Inside a robot's tail, the caster's fixed pin passes up through the floor and then through a thin wooden shelf. A nut on top pulls the two toward each other. This part keeps them apart.

From the upper face of the floor's packing piece to the shelf's underside is 42 mm. The pin is 9.98 mm in diameter. The nut is only drawn snug, with about 1 N m above its running torque on an M10 thread, which makes some 500 N. Both ends press on plywood. Room round the pin's axis: a wall 14 mm ahead, another 13 mm behind, and the side of a fan 10 mm to the left. The part does not turn. Make one a year.

Its length must match the gap, and its ends must be square to the pin, so I turn it from aluminium bar and drill it in line.

It is 42 mm long with a 10.2 mm bore, which slides over the pin with 0.2 mm to spare. The outside diameter is a balance. The plywood wants a broad end face, but the fan's side is 10 mm from the axis. At 16 mm there is 2 mm of air to the fan.

With the outer edges broken by 0.3 mm, the end face has about 105 mm². The nut's 500 N then presses the wood with 4.8 MPa, which is why the nut may only be snug. The aluminium itself sees about 4 MPa.

The model, in build123d:

```python
"""Swivel tube."""

from build123d import *

PLY = 2
FLOOR_Z = 104
ON_FLOOR = FLOOR_Z + PLY
SHELF_Z = 150
EDGE = 0.3
SLEEVE_BORE = 10.2
TUBE_D = 16
TUBE_L = SHELF_Z - ON_FLOOR - PLY


def outline(*points, mode=Mode.ADD):
    """A polygon through these points, whichever way round they run."""
    area = sum(a[0] * b[1] - b[0] * a[1] for a, b in zip(points, points[1:] + points[:1]))
    Polygon(*(points if area > 0 else points[::-1]), align=None, mode=mode)


def section(*points):
    """Half the section of a round piece, as (radius, z)."""
    with BuildSketch(Plane.XZ) as half:
        outline(*points)
    return half.sketch


def sleeve(d, bore, length):
    """Half the section of a round spacer with broken outer edges."""
    return section((bore / 2, 0), (d / 2 - EDGE, 0), (d / 2, EDGE), (d / 2, length - EDGE), (d / 2 - EDGE, length), (bore / 2, length))


with BuildPart() as tube:
    revolve(sleeve(TUBE_D, SLEEVE_BORE, TUBE_L), Axis.Z)

result = tube.part
```
